Smoke must not travel along a busway past the point where the bars leave the housing. A gap remains there on each side of the bar stack; fill it.

Coordinates: x = 0 at the housing's end face, positive inward; y from the centre line. The gap runs from the insulated bars' edges at y = 92 to a cast block at y = 106.5. The earth bar's edge is further in, at y = 90. Up to y = 97 the gap is 54 mm high between two steel webs; from there outward it is 65 mm high. Along the run there is room from x = −8 to x = 7, where a fibre lining begins.

The bars reach about 100 °C and lengthen as they warm, so the seal has to follow them. It is bedded in adhesive at assembly. We use 4,800 a year.

A soft block, a little too wide for its gap, seals without precise fitting. It is 16.5 mm wide in a 14.5 mm gap, so the insulated bars squeeze it by 2 mm, or 12%. Uncompressed, its inner face would stand at y = 90, so it also just reaches the narrower earth bar.

The outline is stepped like the opening: 65 mm high over the outer 9.5 mm and 54 mm high over the rest. The step fits round the edges of the webs.

It is 12 mm thick along the run, from x = −5 to x = 7, where it backs against the lining.

Silicone stays elastic at 100 °C, which most cheaper rubbers do not for long. The shape is flat with straight sides, so a steel-rule die cuts it from 12 mm sheet and no mould is needed.

CAD program (CadQuery, mm):

```python
"""Throat plug.

Axes differ from the brief's: here x runs from the cast block (brief y = 106.5) towards the bars,
y is the height from mid-gap, and z runs along the busway, with z = 0 at the brief's x = -5.
"""

import cadquery as cq

THROAT_Y = 97
WINDOW_Y = 106.5
WINDOW_Z = 32.5
PLUG_T = 12
PLUG_W = 16.5
BAR_T = 6
WRAP = 2
MICA = 1
STACK_Z = 4.5
STACK_PITCH = BAR_T + 2 * WRAP + MICA
LEVELS = (-1.5, -0.5, 0.5, 1.5)  # N, L3, L2, L1
BAR_Z = [STACK_Z + k * STACK_PITCH for k in LEVELS]
MICA_Z = [BAR_Z[0] - BAR_T / 2 - WRAP - MICA + i * STACK_PITCH for i in range(len(LEVELS) + 1)]
WEB_Z = MICA_Z[-1] + MICA

plug = (
    cq.Workplane("XY")
    .box(WINDOW_Y - THROAT_Y, 2 * WINDOW_Z, PLUG_T, centered=(False, True, False))
    .box(PLUG_W, 2 * WEB_Z, PLUG_T, centered=(False, True, False))
) if False else (
    cq.Workplane("XY")
    .box(WINDOW_Y - THROAT_Y, 2 * WINDOW_Z, PLUG_T, centered=(False, True, False))
    .union(
        cq.Workplane("XY").box(PLUG_W, 2 * WEB_Z, PLUG_T, centered=(False, True, False))
    )
)

result = plug
```
